A moving stage tells a wafer loader that it is in place when light passes through a narrow window under its fixed base. This part shades the light on one side of that window, from y = −32 mm to the end of the sensor's travel at y = +78 mm. It fixes to the flat underside of a bar 14 mm wide, which has M2.5 threads on its centreline (x = 0) at y = −24.5, 18 and 60.5 mm. The sensor's slot opens at x = 10 mm, is closed at x = 18.5 mm, and spans from 2 mm above the bar's underside to 3 mm below it. Nothing may touch the sensor. The edge at y = −32 mm must be adjustable by 1 mm either way at assembly. There is no load beyond handling, the room is clean and dry, and 100 are needed a year.

This only has to block light and stay flat, so I laser-cut it from 1 mm 5052-H32 sheet, with no bends. Lying against the bar, it has 2 mm of air above it and 2 mm below it in the sensor's slot.

The blade is 23 mm wide. One edge is flush with the bar and the other reaches x = 16 mm. That puts 6 mm of blade into the slot and leaves 2.5 mm to its closed end. It runs from y = −32 to 80 mm, so it still shades the sensor 2 mm past the end of travel.

The three screw holes are slots, 3 mm wide and 5 mm long. An M2.5 screw leaves 1.25 mm of movement each way along y, which covers the 1 mm of adjustment asked for. The outer corners have a 0.5 mm radius.

CAD program (build123d, mm):

```python
"""Long vane."""

from build123d import *

def both(size, middle=0):
    return (middle - size, middle + size)


def frame(x0, x1, y0, y1, radius=0):
    return [(x0, y0, radius), (x1, y0, radius), (x1, y1, radius), (x0, y1, radius)]


SHEET = 1
BAR_W = 14
VANE_REACH = 16
LONG_VANE = ((-32, 80), (-24.5, 18, 60.5))


def rounded(corners):
    """A face from its corners: x, y, radius."""
    with BuildSketch() as face:
        Polygon(*[c[:2] for c in corners], align=None)
        for x, y, radius in corners:
            if radius:
                fillet(face.vertices().sort_by_distance((x, y, 0))[0], radius)
    return face.sketch


def vane_outlines(ends, screws):
    """The blade, and the slots that set the load position."""
    return frame(-BAR_W / 2, VANE_REACH, *ends, 0.5), [frame(-1.5, 1.5, *both(2.5, y), 1.4) for y in screws]


def vane(outline, slots):
    with BuildPart() as blade:
        with BuildSketch():
            add(rounded(outline))
            add([rounded(slot) for slot in slots], mode=Mode.SUBTRACT)
        extrude(amount=SHEET)
    return blade.part


result = vane(*vane_outlines(*LONG_VANE))
```
